A tilting camera sits in the nose of a toy quadcopter. This piece frames it, carries its pivots and marks the front of the craft at a glance.

Datum: x from the middle, y toward the tail, z up from the ground.
- The camera is a barrel 17.6 mm across. It tilts from 20° up to 60° down about an axis at y = -66.8, z = 10.3.
- Its journals are 3 mm across and end at x = ±15.6. Their shoulders are at x = ±12.6, and a 3 x 1 mm O-ring on each must be squeezed to 0.8 mm for friction.
- The camera goes in from behind. The fuselage then closes the pivots with two keepers, 3 mm high, which reach 1.2 mm forward of its front face, from x = ±13.6 to ±15.6, and stop 0.1 mm behind the journals.
- The fuselage's front face is at y = -64, with two round pegs, 1.6 mm across and 2.4 long, at x = ±16.2, z = 13.9.
- The fuselage's top comes down last, and its front wall can trap something behind it, 2.02 mm thick there. Two slots in that wall, 1.9 mm wide at x = ±12.85, are open from below and end at z = 19.2.
- Nothing may go below z = 0. Make 100,000 a year.

Since the camera comes from behind, the pivot slots open to the back, and so can everything else. I mould the hood in ABS with one direction of pull and no slides, then spray it gold to mark the nose.

The mouth is 26.8 mm wide, which leaves 0.8 mm beside each shoulder for the O-ring. The slots are 3.2 mm high at the journals.

The pegs go into hexagonal sockets, 1.52 mm across flats. A round 1.6 mm peg then bites on six narrow lines, which grips without needing a close bore.

Pegs alone could work loose, so two hooks reach back and turn inward behind the fuselage's front wall. Their tongues lie within the outline of the mouth, so the front half of the mould can form their faces through it. The body is hollowed from behind to walls of about 1 mm, except in a band 8 mm high on each side, round the pivot slot and the socket. That stays up to 2.5 mm thick, so the first mouldings must be looked over for sink marks there before any are sprayed.

The model, in FreeCAD:

```python
"""Hood."""

import math
import FreeCAD as App
import Part
from FreeCAD import Vector

SIDES = (1, -1)
WALL = 0.9
NOSE = -64
HOOD_FRONT, HOOD_HALF, HOOD_TOP, HOOD_WAIST, HOOD_BEVEL = -70, 19.2, 27.5, 11.5, 1.7
MOUTH_HALF, MOUTH_TOP, HOOD_WALL = 13.4, 22.3, 1.0
HOOK_X, HOOK_W, HOOK_LOW, HOOK_HIGH, HOOK_REACH, HOOK_SEAT = 12.1, 1.5, 16.1, 18.9, 1.6, 2.1
HOOK_Y = NOSE + HOOK_SEAT + 0.2
PEG_X = 16.2
PEG_Z = 13.9
PEG_D = 1.6
PEG_SOCKET_AF = 1.52
CAMERA_Y = -66.8
CAMERA_Z = 10.3
JOURNAL_D = 3
BAY_HALF = 9.6


def line(start, end):
    return Part.LineSegment(start, end).toShape()


def plan(y, xs, zs):
    """A rectangle across y."""
    corners = [Vector(xs[0], y, zs[0]), Vector(xs[1], y, zs[0]), Vector(xs[1], y, zs[1]), Vector(xs[0], y, zs[1])]
    return Part.makePolygon(corners + corners[:1])


def arch(y, half, spring, top, full, foot, foot_half, radius=0):
    """A round-topped section across y; full is 0.55 for an ellipse and 1 for nearly square. Its sides go on down to foot."""
    rise = full * (top - spring)
    shoulder = half - rise * math.tan(math.radians(1))
    flanks, feet = [], []
    for side in SIDES:
        hip = Vector(side * half, y, spring)
        corner = Vector(side * foot_half, y, foot)
        curve = Part.BezierCurve()
        curve.setPoles([hip, Vector(side * shoulder, y, spring + rise), Vector(side * full * half, y, top), Vector(0, y, top)])
        flank = [curve.toShape()]
        if radius:
            up = (hip - corner).normalize()
            inward = Vector(-side, 0, 0)
            turn = up.getAngle(inward) / 2
            setback = radius / math.tan(turn)
            start, end = corner + up * setback, corner + inward * setback
            middle = corner + (up + inward).normalize() * (radius / math.sin(turn) - radius)
            flank += [line(hip, start), Part.Arc(start, middle, end).toShape()]
            feet.append(end)
        else:
            flank.append(line(hip, corner))
            feet.append(corner)
        flanks.append(flank)
    # from the top down one side, across the foot and up the other side
    return Part.Wire(flanks[0] + [line(*feet)] + flanks[1][::-1])


def hood_section(y, inset=0):
    return arch(y, HOOD_HALF - inset, HOOD_WAIST, HOOD_TOP - inset, 0.67, min(inset, HOOD_WALL) / 2, HOOD_HALF - inset - 0.2, 3.4 - inset)


def mouth_section(y, grow=0):
    return arch(y, MOUTH_HALF + grow, HOOD_WAIST + 2, MOUTH_TOP + grow, 0.85, -1, MOUTH_HALF + grow)


def journal_seat(side):
    """Slot for one of the camera's journals, open to the back."""
    radius = JOURNAL_D / 2 + 0.1
    x0, x1 = side * (MOUTH_HALF - 1), side * (HOOD_HALF - 1.8)
    top, bottom = Vector(x0, CAMERA_Y, CAMERA_Z + radius), Vector(x0, CAMERA_Y, CAMERA_Z - radius)
    back_top = Vector(x0, NOSE + 1, CAMERA_Z + radius + 0.06)
    back_bottom = Vector(x0, NOSE + 1, CAMERA_Z - radius - 0.06)
    slot = Part.Wire([
        Part.Arc(top, Vector(x0, CAMERA_Y - radius, CAMERA_Z), bottom).toShape(),
        line(bottom, back_bottom),
        line(back_bottom, back_top),
        line(back_top, top),
    ])
    return Part.Face(slot).extrude(Vector(x1 - x0, 0, 0))


bevel = HOOD_FRONT + 2.4

channel = Part.makeLoft([
    hood_section(NOSE + 1, HOOD_WALL),
    hood_section(bevel + 0.4, HOOD_WALL + 0.15),
    hood_section(HOOD_FRONT + HOOD_WALL, HOOD_WALL + 1.3),
], True, True)
channel = channel.cut(Part.makeLoft([mouth_section(NOSE + 2, HOOD_WALL - 0.1), mouth_section(HOOD_FRONT, HOOD_WALL + 0.1)], True, True))
channel = channel.cut(Part.makeLoft([plan(y, (-25, 25), (-1, foot)) for y, foot in ((NOSE + 2, 1.6), (HOOD_FRONT, 1.75))], True, True))
channel = channel.cut(Part.makeLoft([
    plan(y, (-25, 25), (CAMERA_Z - JOURNAL_D / 2 - more, PEG_Z + PEG_D / 2 + more))
    for y, more in ((NOSE + 2, 1), (HOOD_FRONT, 1.15))
], True, True))

hood = Part.makeLoft([hood_section(NOSE), hood_section(bevel, 0.12), hood_section(HOOD_FRONT, HOOD_BEVEL)], True, True)
hood = hood.cut(Part.makeLoft([mouth_section(NOSE + 0.5, -0.04), mouth_section(HOOD_FRONT + 0.5, 0.03)], True, True))
hood = hood.cut(Part.makeLoft([mouth_section(HOOD_FRONT + 0.5, 0.03), mouth_section(HOOD_FRONT - 0.1, 0.5)], True, True))
hood = hood.cut(channel)
for side in SIDES:
    hood = hood.cut(journal_seat(side))

for side in SIDES:
    foot = Vector(side * (MOUTH_HALF + 0.3), NOSE - WALL, 0.3)
    tip = Vector(side * (BAY_HALF + 0.6), NOSE - WALL, 4.8)
    tip_top, foot_top = Vector(tip.x, tip.y, 6.4), Vector(foot.x, foot.y, 6.4)
    web = Part.Wire([
        Part.Arc(foot, Vector(side * (MOUTH_HALF - 0.9), NOSE - WALL, 3.2), tip).toShape(),
        line(tip, tip_top),
        line(tip_top, foot_top),
        line(foot_top, foot),
    ])
    hood = hood.fuse(Part.Face(web).extrude(Vector(0, WALL, 0)))

    # socket for the fuselage's peg
    radius = PEG_SOCKET_AF / 2 / math.cos(math.radians(30))
    corners = [
        Vector(side * PEG_X + radius * math.cos(math.radians(a)), NOSE, PEG_Z + radius * math.sin(math.radians(a)))
        for a in range(0, 360, 60)
    ]
    socket = Part.Face(Part.makePolygon(corners + corners[:1]))
    hood = hood.cut(socket.extrude(Vector(0, -(NOSE - HOOD_FRONT - 1.4), 0)))

    # hook behind the fuselage's front wall
    hook = Part.makeLoft([
        plan(y, (side * (HOOK_X + taper), side * (HOOK_X + HOOK_W + taper)), (HOOK_LOW - taper, HOOK_HIGH + taper))
        for y, taper in ((NOSE - 1.5, 0.06), (HOOK_Y + HOOK_W, 0))
    ], True, True)
    hood = hood.fuse(hook)
    x = min(side * (HOOK_X - HOOK_REACH), side * (HOOK_X + 0.1))
    hood = hood.fuse(Part.makeBox(HOOK_REACH + 0.1, HOOK_W, HOOK_HIGH - HOOK_LOW, Vector(x, HOOK_Y, HOOK_LOW)))

result = hood.removeSplitter()
Part.show(result)
```
